- Four of these are all that touches a 300 mm wafer on a robot's fork. They bear on its back and hold it by vacuum.
- Datum: the fork's top face and the pad's axis.
- Fork: anodised aluminium, 2.5 mm thick, with a seat 10 across and 0.8 deep for each pad. A 1.5 mm hole in the seat's middle brings the vacuum, −70 kPa.
- Room: fork and pads together must stay under 3.5 thick, because they enter between wafers at 10 mm pitch.
- Load: a wafer of 0.13 kg, carried level and turned at up to 180° a second. One pad should be able to hold its weight.
- It must not scratch silicon, shed particles or let charge build up. It is wiped with isopropanol.
- 100 a year.

Silicon must meet something softer than itself that wears little and leads charge away. Dissipative PEEK does this and stands isopropanol. The pad is a plain round, so it is turned from rod.

It is 1.6 mm thick: 0.8 sits in the fork and 0.8 stands proud. Fork and pad then measure 3.3 mm, and a wafer 0.775 thick leaves 10 − 3.3 − 0.775 = 5.9 mm of free height in a slot. The outside is 9.94 mm, which leaves a thin gap for adhesive in the 10 mm seat. The adhesive must be a conductive one and the seat free of anodising, or the charge can't pass from the pad into the fork.

A recess 8 across and 0.4 deep spreads the vacuum from the 1.5 mm hole. It pulls with 0.07 × π × 4² = 3.5 N, against the wafer's weight of 1.3 N, so one pad is enough to hold it.

The wafer rests on the rim that remains, about 1 mm wide. With all four pads drawing, its pressure is (14 + 1.3) / (4 × 27 mm²) = 0.14 MPa, which is very light.

The part in FreeCAD (millimetres):

```python
"""Wafer pad."""

import FreeCAD as App
import Part
from FreeCAD import Vector

PAD_D, PAD_SUNK, PAD_PROUD, PAD_HOLE = 10, 0.8, 0.8, 1.5


def disc(d, zs, at=(0, 0)):
    return Part.makeCylinder(d / 2, abs(zs[1] - zs[0]), Vector(*at, min(zs)))


pad = disc(PAD_D - 0.06, (-PAD_SUNK, PAD_PROUD))
pad = pad.cut(disc(PAD_D - 2, (PAD_PROUD - 0.4, PAD_PROUD)))
pad = pad.cut(disc(PAD_HOLE, (-PAD_SUNK, PAD_PROUD)))

result = pad.removeSplitter()
Part.show(result)
```
